At the front of a robot's elbow, the rolling forearm leaves its housing. Please design the fixed piece that supports the forearm's outer bearing and keeps spatter and dust out.

Distances run forward from the housing's machined front face. The reducer's round case, 90 mm across, stands 5 mm out of it and is the centre for everything. The bearing is 70 × 90 × 10, from 17 to 27 mm; its outer ring must be free to slide. A 75 × 90 × 8 lip seal sits from 29 to 37. The forearm's flange turns at 40, 108 mm across. The housing has six M4 threads on a 101 mm circle, the first at 30°.

At 0° a flat key, 4 mm wide, must drop in radially from outside to mark zero, into this piece's front face and a matching notch in the flange's rear face, which reaches in to 51 mm from the axis. The bearing may load the piece with 5 kN radially. 300 a year.

Reducer case, bearing and seal all measure 90 mm outside, so one straight bore serves all three. Bored in a single pass, it puts the bearing on the reducer's axis with only the play of two fits between them. At 90.02 mm the bearing's ring can slide, while the seal, made oversize, still grips.

The ring is turned from 6061-T6 tube. Under 5 kN the bearing presses on its seat with 5,000 / (90 × 10) = 5.6 MPa, which aluminium bears.

An outside diameter of 112 mm gives an 11 mm wall, with the 101 mm screw circle in its middle. The screw heads sink 6 mm into the front face, clear of the turning flange. The length of 38 mm covers the seal and leaves 2 mm to that flange.

The zero notch is 4 mm wide and 6 deep, open to the outside, and lies midway between two screws.

CAD program (FreeCAD, mm):

```python
"""Nose ring. One bore centres it on the J4 reducer, lets the nose bearing's outer ring slide, and holds the seal; z runs forward from the elbow's front face."""

import math
import FreeCAD as App
import Part
from FreeCAD import Vector


def polar(radius, angle, about=(0, 0)):
    return about[0] + radius * math.cos(math.radians(angle)), about[1] + radius * math.sin(math.radians(angle))


def ring(count, d, start=0, about=(0, 0)):
    return [polar(d / 2, start + 360 * k / count, about) for k in range(count)]


CLEAR = {3: 3.4, 4: 4.5, 5: 5.5, 6: 6.6, 8: 9, 10: 11, 12: 13.5}
COUNTERBORE = {3: 6, 4: 8, 5: 10, 6: 11, 8: 15, 10: 18, 12: 20}
LEAD = 0.8
SLIP = 0.02  # play of a bearing ring that floats along its axis
B6814 = (70, 90, 10)
BOX_FRONT = 128
NOSE_D = 112
NOSE_END = 166
NOSE_BOLTS = ring(6, 101, 30)
NOSE_SEAT = 32
MARK = 4


def bore(at, d, depth, points):
    return [Part.makeCylinder(d / 2, depth, Vector(x, y, at - depth)) for x, y in points]


def zero_mark(at, deep, x):
    """A slot that runs out along +x from its round end at x."""
    r, z = MARK / 2, at - deep
    end = Part.Arc(Vector(x, r, z), Vector(x - r, 0, z), Vector(x, -r, z)).toShape()
    sides = Part.makePolygon([Vector(x, -r, z), Vector(x + 2 * MARK, -r, z), Vector(x + 2 * MARK, r, z), Vector(x, r, z)])
    return Part.Face(Part.Wire([end] + sides.Edges)).extrude(Vector(0, 0, 2 * deep))


def spin(*profile):
    """Revolves (diameter, z) corners about z."""
    corners = [Vector(d / 2, 0, z) for d, z in profile]
    half = Part.Face(Part.makePolygon(corners + corners[:1]))
    return half.revolve(Vector(0, 0, 0), Vector(0, 0, 1), 360)


d, long = B6814[1] + SLIP, NOSE_END - BOX_FRONT
part = spin((d + 2 * LEAD, 0), (NOSE_D, 0), (NOSE_D, long - 1), (NOSE_D - 2, long), (d + 1, long), (d, long - 0.5), (d, LEAD))
part = part.cut(bore(long, CLEAR[4], long, NOSE_BOLTS))
part = part.cut(bore(long, COUNTERBORE[4] - 0.5, long - NOSE_SEAT, NOSE_BOLTS))
part = part.cut(zero_mark(long, 6, NOSE_D / 2 - 3))

result = part.removeSplitter()
Part.show(result)
```
